A plastic drive head is pressed into a steel roller tube. The fit may relax with time, so a separate part must stop the tube slipping round on the head.

- Torque: 1.75 Nm, in both directions, with frequent starts.
- Tube bore: 47 ± 0.15 mm, smooth mild steel.
- The head's end has a round recess 43.25 mm in diameter and 5 mm deep. Five slots, 3.4 mm wide and equally spaced, run from it out to the tube.
- A standing 15 mm shaft passes through the middle and must not be touched.
- The part lies in the head before the tube is pushed on, and needs no tool of its own.
- It carries no load along the axis.
- Dry indoor air; 18,000 a year.

With five slots on offer, a flat ring with five points does the job. Each point carries 1.75 / (5 × 0.0235) = 15 N, so strip 0.8 mm thick is ample. It has to be harder than the tube to bite it, hence spring steel, stamped from hardened strip with hole and outline in one stroke.

The tips reach 47.4 mm, so they are 0.25 to 0.55 mm tight over the bore's tolerance. Each tip comes to 80° with a 0.4 mm radius: narrow enough to dig in, and not so sharp that it breaks off. The points are 3 mm wide and drop into the slots with 0.2 mm each side.

The ring is 41 mm outside, which clears the recess, and 32 inside, far from the shaft. Inside corners are rounded by 0.4, which spares both the die and the hard steel.

The model, in CadQuery:

```python
"""Locking star."""

import math
import cadquery as cq

TUBE_D = 50
TUBE_WALL = 1.5
TUBE_BORE = TUBE_D - 2 * TUBE_WALL
STAR_T, STAR_BORE, STAR_D, STAR_POINTS = 0.8, 32, 41, 5
STAR_TIP_D, STAR_TIP_ANGLE, STAR_POINT_W, STAR_R = TUBE_BORE + 0.4, 80, 3, 0.4

half, angle = STAR_POINT_W / 2, math.radians(STAR_TIP_ANGLE / 2)
apex = STAR_TIP_D / 2 + STAR_R / math.sin(angle) - STAR_R  # before the tip is rounded
root, shoulder = STAR_BORE / 2, apex - half / math.tan(angle)

point = (
    cq.Workplane("XY")
    .polyline([(root, -half), (shoulder, -half), (apex, 0), (shoulder, half), (root, half)])
    .close()
    .extrude(STAR_T)
)

star = cq.Workplane("XY").circle(STAR_D / 2).extrude(STAR_T)
for i in range(STAR_POINTS):
    star = star.union(point.rotate((0, 0, 0), (0, 0, 1), i * 360 / STAR_POINTS))
star = star.edges("|Z").fillet(STAR_R)
star = star.cut(cq.Workplane("XY").circle(STAR_BORE / 2).extrude(STAR_T))

result = star
```
